A printer's extruder hangs between two side plates, in front of the gantry. This is the right one. As the head travels, a gantry motor passes through the plate's outline.

Datum: the extruder's axis, at the underside of its throat block; x runs to the right, y to the rear, z up.

- Carriage plates behind, face at y = 93: M8 screws at x = 58, z = 80, 25, -146 and -186.
- Throat block on the inner side, face at x = 50, z = 0 to 100: M8 threads at y = ±46, z = 12 and 62.
- Motor: fills y = 53 to the rear, z = -113 to -23. Keep 20 mm clear of it.
- Electrical box on the outer side, y = -57 to 23, z = -148 to 96: M6 screws at y = -32, z = 40 and -125.
- Water fittings, 15 mm across, pass through at y = 35 and 58, z = 34.
- An M5 earth screw.
- Load: 305 N, 93 mm ahead of the carriage.
- Ten a year.

The motor cuts between the two carriage plates, so the plate becomes a C: an upper arm for the throat, a lower arm for the lower carriage, and a web in front of the motor. The notch runs from y = 23 to the rear and from z = -134 to 0. That leaves 30 mm before the motor, and 21 and 23 mm below and above it. Its corners have a 10 mm radius for the cutter.

Strength doesn't size it. On the 100 mm high arm the load gives 305 x 93 / (16 x 100² / 6) = 1 MPa before the holes are taken off. The 16 mm thickness comes from the M8 threads in the rear edge, which keep 4 mm of metal on each side.

I mill it from 6061 plate, as it moves with the head. The throat's screw heads are sunk 9 mm, so the electrical box lies flat. The web ends at y = -57, and backs the box over its full depth.

The part in build123d (millimetres):

```python
"""Right cheek."""

from build123d import *

METRIC = {3: (0.5, 3.4, 5.5, 2.5, 6.5), 4: (0.7, 4.5, 7, 3, 8), 5: (0.8, 5.5, 8.5, 4, 9.5), 6: (1, 6.6, 10, 5, 11), 8: (1.25, 9, 13, 6, 14.5),
          10: (1.5, 11, 16, 8, 17.5), 12: (1.75, 13.5, 18, 10, 20), 16: (2, 17.5, 24, 14, 26), 24: (3, 26, 36, 19, 40)}
DRILL_POINT = 0.3  # height of a 118 degree point, in diameters
BLOCK_25 = (48, 84, 36, 35, 8)
BRIDGE_Y = -60
HEAD_Y = -205
CARRIAGE_T = 16
CARRIAGE_BACK = BRIDGE_Y - BLOCK_25[2] - HEAD_Y
CARRIAGE_FACE = CARRIAGE_BACK - CARRIAGE_T
LOWER_Z = (-201, -134)
NOTCH_Y, NOTCH_R = 23, 10  # the cheeks reach round the Y motors
RIGHT_CHEEK = (50, 66, -57, 100)
UPPER_CHEEK_SCREWS, LOWER_CHEEK_SCREWS = (25, 80), (-186, -146)
RIGHT_THROAT_SCREWS = [(y, z) for y in (-46, 46) for z in (12, 62)]
WATER_Z = 34
WATER_PORTS = (58, 35)
WATER_THREAD = (12, 1.5, 10)
JUNCTION_SCREWS = [(-32, -125), (-32, 40)]
HEAD_EARTH = (47, 87)


def on_x(x, points, way=1):
    """Seats at (y, z) on a face that looks along x."""
    return [Location(Plane((x, y, z), z_dir=(way, 0, 0))) for y, z in points]


def on_y(y, points, way=1):
    """Seats at (x, z) on a face that looks along y."""
    return [Location(Plane((x, y, z), z_dir=(0, way, 0))) for x, z in points]


def block(x0, x1, y0, y1, z0, z1, mode=Mode.ADD):
    with Locations((x0, y0, z0)):
        Box(x1 - x0, y1 - y0, z1 - z0, align=Align.MIN, mode=mode)


def bore(seats, diameter, depth):
    with Locations(*seats):
        Cylinder(diameter / 2, depth, align=(Align.CENTER, Align.CENTER, Align.MAX), mode=Mode.SUBTRACT)


def cone(seats, diameter, depth):
    with Locations(*seats):
        Cone(0, diameter / 2, depth, align=(Align.CENTER, Align.CENTER, Align.MAX), mode=Mode.SUBTRACT)


def drilled(seats, diameter, depth):
    """A blind hole that ends in the drill's point."""
    bore(seats, diameter, depth)
    cone([seat * Pos(Z=-depth) for seat in seats], diameter, DRILL_POINT * diameter)


def tapped(seats, size, depth):
    """A blind thread, drilled three pitches deeper."""
    pitch = METRIC[size][0]
    drilled(seats, round(size - pitch + 0.01, 1), depth + 3 * pitch)
    bore(seats, size, depth)


def clearance(seats, size, depth, counterbore=0):
    bore(seats, METRIC[size][1], depth)
    if counterbore:
        bore(seats, METRIC[size][4], counterbore)


CHEEK_WATER = [(y, WATER_Z) for y in WATER_PORTS]


def cheek_notch(x):
    with BuildSketch(Plane.YZ.offset(x)) as sketch:
        with Locations((NOTCH_Y, LOWER_Z[1])):
            RectangleRounded(CARRIAGE_FACE, -LOWER_Z[1], NOTCH_R, align=Align.MIN)
    return sketch.sketch


def cheek(x0, x1, front, top):
    """A C-shaped plate; the Y motors pass through its notch."""
    with BuildPart() as part:
        block(x0, x1, front, CARRIAGE_FACE, LOWER_Z[0], top)
        extrude(cheek_notch(x0), x1 - x0, mode=Mode.SUBTRACT)
        tapped(on_y(CARRIAGE_FACE, [((x0 + x1) / 2, z) for z in UPPER_CHEEK_SCREWS + LOWER_CHEEK_SCREWS]), 8, 20)
    return part.part


x0, x1 = RIGHT_CHEEK[:2]
with BuildPart() as part:
    add(cheek(*RIGHT_CHEEK))
    clearance(on_x(x1, RIGHT_THROAT_SCREWS), 8, x1 - x0, counterbore=9)
    bore(on_x(x1, JUNCTION_SCREWS), 6, x1 - x0)  # M6
    bore(on_x(x1, [HEAD_EARTH]), 5, x1 - x0)  # M5
    bore(on_x(x1, CHEEK_WATER), WATER_THREAD[0] + 5, x1 - x0)

result = part.part
```
